Needed: the clockwise propeller, seen from above, of a 5-inch racing quadcopter. It pulls upward.

- Diameter 127 mm at most.
- It should give 10 N at 22,400 rpm from a motor with 0.11 N m at its peak, and survive 28,000 rpm.
- It sits on a flat seat 11.4 mm across, round a 5 mm stud with a 0.4 mm fillet at its root.
- The stud ends 15.7 mm above the seat and is threaded from 6 mm up. A lock nut 8 mm high, with an 11 mm flange, clamps the propeller; the stud must reach through the nut's nylon ring near its top.
- Only the clamp's friction drives it.
- It strikes grass and gates, and pilots replace it often.
- 800 a year, besides spares.

The motor's peak is 0.11 x 2,346 rad/s = 258 W, and 10 N on a disc of this size needs at least 180 W. Three blades give the area, with about 4 inches of pitch from 40 mm radius outward: at 48 mm, 2π x 48 x 4.8 / 14.1 = 103 mm.

Polycarbonate is tough enough for strikes, and moulding repeats thin aerofoils. The sections keep at least 1.1 mm of wall so that the melt fills them, and taper over the last 3.5 mm to an edge of 0.3 mm, thicker near the hub.

The blades thicken towards the hub and join it with 0.6 mm fillets. They also rise slightly outward, so that their centrifugal pull works against the bending from thrust.

The hub is solid, 13.5 mm across at half its height, and narrows towards both ends by 1° on average. Its 8 mm height brings the stud's end just inside the nut's top. The bore is 5.1 mm, with a 0.5 mm lead that clears the stud's fillet. Fine raised beads mark the upper face, and three notches the trailing edge.

The mould parts along the blades' edges, which meet the hub about 6 mm up in front and 2 mm up behind. A hub widest at the seat would free only the upper half: under the blades it would catch the lower half by up to 6 x tan 1° = 0.1 mm. So the wall bulges gently, and its radius is 4 x tan 1° = 0.07 mm less at each end than in the middle. Where the mould parts 2 mm above or below the middle, at most 0.07 x (2 / 4)² = 0.017 mm still catches. The hub shrinks off the steel by more: about 0.6% of the 4.2 mm between bore and wall, or 0.025 mm.

The model, in FreeCAD:

```python
"""Propeller CW."""

import math
import FreeCAD as App
import Part
from FreeCAD import Vector

BLADES = 3
HUB_D, HUB_H, HUB_BORE, HUB_DRAFT, BLADE_ROOT_R = 13.5, 8, 5.1, 1, 0.6  # a solid hub: at 28,000 rpm the roots see 43 MPa at most, of the 62 that they bear
BORE_LEAD = 0.5  # clears the stud's root, and keeps the gate's mark off the seat
BLADE = [(4, 3, 5.7, -3, 2.3, 3.4, 0.1, 1.4), (9, 5.4, 6.5, -5.3, 1.3, 2.9, 0.3, 0.9), (14, 7.6, 7.2, -8, 0.7, 2.2, 0.5, 0.5), (20, 9.4, 7.9, -10.1, 0.4, 1.7, 0.7, 0.3),
         (26, 10.3, 8.5, -11.1, 0.4, 1.4, 0.7, 0.3), (32, 10.1, 8.7, -11, 0.6, 1.3, 0.7, 0.3), (40, 8.7, 8.4, -9.2, 1.4, 1.2, 0.5, 0.3), (48, 7, 7.6, -7.1, 2.8, 1.1, 0.35, 0.3),
         (56, 5.2, 6.9, -5.1, 3.9, 1.1, 0.2, 0.3), (63.4, 3.5, 6.4, -3.3, 4.6, 1.1, 0.1, 0.3)]
BLADE_WALL, BLADE_TAPER = 1.1, 3.5  # the section keeps the wall that the melt fills until it tapers to its trailing edge
CHORD_STATIONS = (0, 0.01, 0.04, 0.09, 0.16, 0.25, 0.36, 0.49, 0.63, 0.75, 0.85, 0.93, 1)
TIP_R = (0.8, 2)  # the tip's trailing and leading corners
NOTCH_AT, NOTCH = (49, 54, 59), (2.6, 1.8)
BEAD_W, BEAD_H, BEAD_ARC_R, BEAD_RING = 0.6, 0.1, 20, (13.5, 2.2)


def turned(section):
    """A solid of revolution about z, from its section (r, z)."""
    points = [Vector(r, 0, z) for r, z in section]
    face = Part.Face(Part.makePolygon(points + points[:1]))
    return face.revolve(Vector(0, 0, 0), Vector(0, 0, 1), 360)


def blade_line(row, side):
    """Points from the round nose to the trailing edge: the upper face (1), the mean line (0) or the lower face (-1)."""
    radius, lead_y, lead_z, trail_y, trail_z, thick, camber, edge = row
    chord, points = math.hypot(lead_y - trail_y, lead_z - trail_z), []
    for u in CHORD_STATIONS:
        form = 2.969 * u**0.5 - 1.26 * u - 3.516 * u**2 + 2.843 * u**3 - 1.036 * u**4  # NACA four-digit, thickest at 0.3
        tail = BLADE_WALL - (BLADE_WALL - edge) * max(1 - (1 - u) * chord / BLADE_TAPER, 0) ** 2
        half = max((thick - 0.3 * edge) * form + edge * u, tail * (u > 0.3)) / 2 * chord / (lead_y - trail_y)
        points.append(Vector(radius, lead_y + u * (trail_y - lead_y), lead_z + u * (trail_z - lead_z) + 4 * camber * u * (1 - u) + side * half))
    return points


def blade():
    sections = []
    for row in BLADE:
        points = blade_line(row, 1)[::-1] + blade_line(row, -1)[1:]
        curve = Part.BSplineCurve()
        curve.interpolate(Points=points, Parameters=[float(i) for i in range(len(points))])
        sections.append(Part.Wire([curve.toShape(), Part.LineSegment(points[-1], points[0]).toShape()]))
    plain = Part.makeLoft(sections, True, False, False, 8)

    # a ring, an arc and a spine on the upper face
    height = HUB_H + 2
    r_in, r_out, y_end = BEAD_ARC_R - BEAD_W / 2, BEAD_ARC_R + BEAD_W / 2, 0.4 * BEAD_ARC_R
    x_in, x_out = math.sqrt(r_in**2 - y_end**2), math.sqrt(r_out**2 - y_end**2)
    arc = Part.Face(Part.Wire([
        Part.Arc(Vector(x_out, -y_end, 0), Vector(r_out, 0, 0), Vector(x_out, y_end, 0)).toShape(),
        Part.LineSegment(Vector(x_out, y_end, 0), Vector(x_in, y_end, 0)).toShape(),
        Part.Arc(Vector(x_in, y_end, 0), Vector(r_in, 0, 0), Vector(x_in, -y_end, 0)).toShape(),
        Part.LineSegment(Vector(x_in, -y_end, 0), Vector(x_out, -y_end, 0)).toShape(),
    ])).extrude(Vector(0, 0, height))
    spine = Part.makeBox(BLADE[-1][0] - BEAD_ARC_R - 1, BEAD_W, height, Vector(BEAD_ARC_R, 0.6 - BEAD_W / 2, 0))
    ring_at = Vector(BEAD_RING[0], 0, 0)
    ring = Part.makeCylinder(BEAD_RING[1] + BEAD_W / 2, height, ring_at).cut(Part.makeCylinder(BEAD_RING[1] - BEAD_W / 2, height, ring_at))
    beads = arc.multiFuse([spine, ring]).common(plain.translated(Vector(0, 0, BEAD_H)))

    inner, outer = BLADE[-3], BLADE[-1]
    sweep_angle = math.degrees(math.atan2(outer[3] - inner[3], outer[0] - inner[0]))
    cuts = []
    for y, side, radius in ((outer[3] - 0.3, -1, TIP_R[0]), (outer[1] + 0.5, 1, TIP_R[1])):
        x = outer[0] + 0.1
        corner = Part.makeBox(2 * radius, 2 * radius, HUB_H, Vector(x - radius, y - radius, 0))
        cuts.append(corner.cut(Part.makeCylinder(radius, HUB_H, Vector(x - radius, y - side * radius, 0))))
    notch = Part.makeBox(NOTCH[0], NOTCH[1], HUB_H, Vector(-NOTCH[0] / 2, -NOTCH[1] / 2, 0))
    notch = notch.makeFillet(0.6, [e for e in notch.Edges if e.BoundBox.ZLength > HUB_H / 2])
    notch = notch.rotated(Vector(0, 0, 0), Vector(0, 0, 1), sweep_angle)
    for r in NOTCH_AT:
        cuts.append(notch.translated(Vector(r, inner[3] + (r - inner[0]) * math.tan(math.radians(sweep_angle)), 0)))
    return plain.fuse(beads).cut(cuts)


def make_hub():
    """Widest at half its height, so that it leaves both halves of the mould, which part along the blades' edges."""
    wide, lean = HUB_D / 2, HUB_H / 2 * math.tan(math.radians(HUB_DRAFT))
    bottom, top = Vector(wide - lean, 0, 0), Vector(wide - lean, 0, HUB_H)
    wall = Part.BezierCurve()
    wall.setPoles([bottom, Vector(wide + lean, 0, HUB_H / 2), top])  # one smooth wall, for the fillets at the blades' roots
    rest = Part.makePolygon([top, Vector(0, 0, HUB_H), Vector(0, 0, 0), bottom])
    face = Part.Face(Part.Wire([wall.toShape()] + rest.Edges))
    return face.revolve(Vector(0, 0, 0), Vector(0, 0, 1), 360)


def make_propeller_ccw():
    bore = HUB_BORE / 2
    hub = make_hub().rotated(Vector(0, 0, 0), Vector(0, 0, 1), 180 / BLADES)
    one = blade()
    propeller = hub.multiFuse([one.rotated(Vector(0, 0, 0), Vector(0, 0, 1), i * 360 / BLADES) for i in range(BLADES)])
    wall = [f for f in propeller.Faces if isinstance(f.Surface, Part.SurfaceOfRevolution)][0]
    # the blades' roots lie clear of the hub's rims
    roots = [e for e in wall.Edges if e.BoundBox.ZMin > 0.1 and e.BoundBox.ZMax < HUB_H - 0.1]
    propeller = propeller.makeFillet(BLADE_ROOT_R, roots)
    return propeller.cut(turned([(0, 0), (bore + BORE_LEAD, 0), (bore, BORE_LEAD), (bore, HUB_H), (0, HUB_H)]))


result = make_propeller_ccw().mirror(Vector(0, 0, 0), Vector(0, 1, 0))
Part.show(result)
```
